This housing stands between a stepper's mounting plate and the lead screw of an engraving mill's axis. It holds the thrust bearings and surrounds the coupling. Heights are from the plate's face, on the screw's axis.

The plate is 9.5 mm thick with a 22.01 mm bore, and the motor's pilot fills 2 mm of it from behind. Four M3 screws on a 31 mm square run from the housing's far end through to the motor.

Inside: a 16 mm coupling from 2.5 to 25.5, with clamp screws at 5.5 and 22.5, 5 mm off the axis, which a key must reach; a locknut, 13 mm across flats, from 26 to 30; then two 608 bearings (8 x 22 x 7) with a shim between their outer rings, held in by a cover plate. The shim is 0.2 mm as drawn, and is picked at assembly, from 0.1 to 0.5 mm, so that the cover plate nips the outer rings.

Thrust peaks at 200 N either way. Sliding blocks pass 22 mm from the axis on two opposite sides. The moving nut stops at 51.4, and cover plate and screw heads need 5.3 of that. 600 a year.

The passing blocks allow 44 mm, so I make the housing 42 mm square, like the motor's face, and 44.2 mm long. It is milled from 6061-T6 bar.

The bearing seat is 14.2 mm deep: two rings of 7 mm and the shim. It ends on a shoulder left by the 17 mm throat. That gives the outer ring 2.5 mm of support all round, and the locknut, 15 mm over its corners, still turns freely.

A spigot of 21.96 x 2.5 mm centres the housing in the plate's bore and stays clear of the motor's pilot. A 22 mm cross hole, centred 14 mm from the plate, opens both clamp screws of the coupling to a key, and still leaves 2.2 mm of wall to the screw holes. Those are 4.5 mm wide for M3 screws, so a little drill wander over 44 mm does no harm.

The model, in CadQuery:

```python
"""Screw housing."""

import cadquery as cq

PLATE_T = 9.53
CLEAR = {3: 3.4, 4: 4.5, 5: 5.5}
LEAD_IN = 0.5
BOTH = (-1, 1)
NEMA = 42
NEMA_PITCH = 31
NEMA_PILOT = 22
NEMA_HOLES = [(a * NEMA_PITCH / 2, b * NEMA_PITCH / 2) for a in BOTH for b in BOTH]
HOUSING_L, HOUSING_R, HOUSING_WINDOW, HOUSING_THROAT, SPIGOT_L = 44.2, 5, 22, 17, 2.5
B608 = (8, 22, 7, 12.5)
SHIM_T = 0.2
COUPLING_L = 23
COUPLING_S = 12


def seat(body, d, depth):
    """A fitted bore with its lead-in."""
    return (
        body.faces(">Z")
        .workplane(origin=(0, 0, 0))
        .circle(d / 2)
        .cutBlind(-depth)
        .faces(">Z")
        .edges(cq.selectors.RadiusNthSelector(-1))
        .chamfer(LEAD_IN)
    )


def housing(length, bearing, window_z):
    """Holds a bearing pair in front of a motor; the cross hole lets a key reach the coupling."""
    block = (
        cq.Workplane("XY")
        .box(NEMA, NEMA, length, centered=(True, True, False))
        .edges("|Z")
        .fillet(HOUSING_R)
        .faces(">Z")
        .workplane(origin=(0, 0, 0))
        .hole(HOUSING_THROAT)
        .faces(">Z")
        .workplane(origin=(0, 0, 0))
        .pushPoints(NEMA_HOLES)
        .hole(CLEAR[4])
    )
    block = seat(block, bearing[1], 2 * bearing[2] + SHIM_T)
    window = (
        cq.Workplane("XZ", origin=(0, 0, window_z))
        .circle(HOUSING_WINDOW / 2)
        .extrude(NEMA, both=True)
    )
    return block.cut(window)


spigot = (
    cq.Workplane("XY")
    .circle((NEMA_PILOT - 0.04) / 2)
    .circle(HOUSING_THROAT / 2)
    .extrude(-SPIGOT_L)
)

result = housing(HOUSING_L, B608, COUPLING_S + COUPLING_L / 2 - PLATE_T).union(spigot)
```
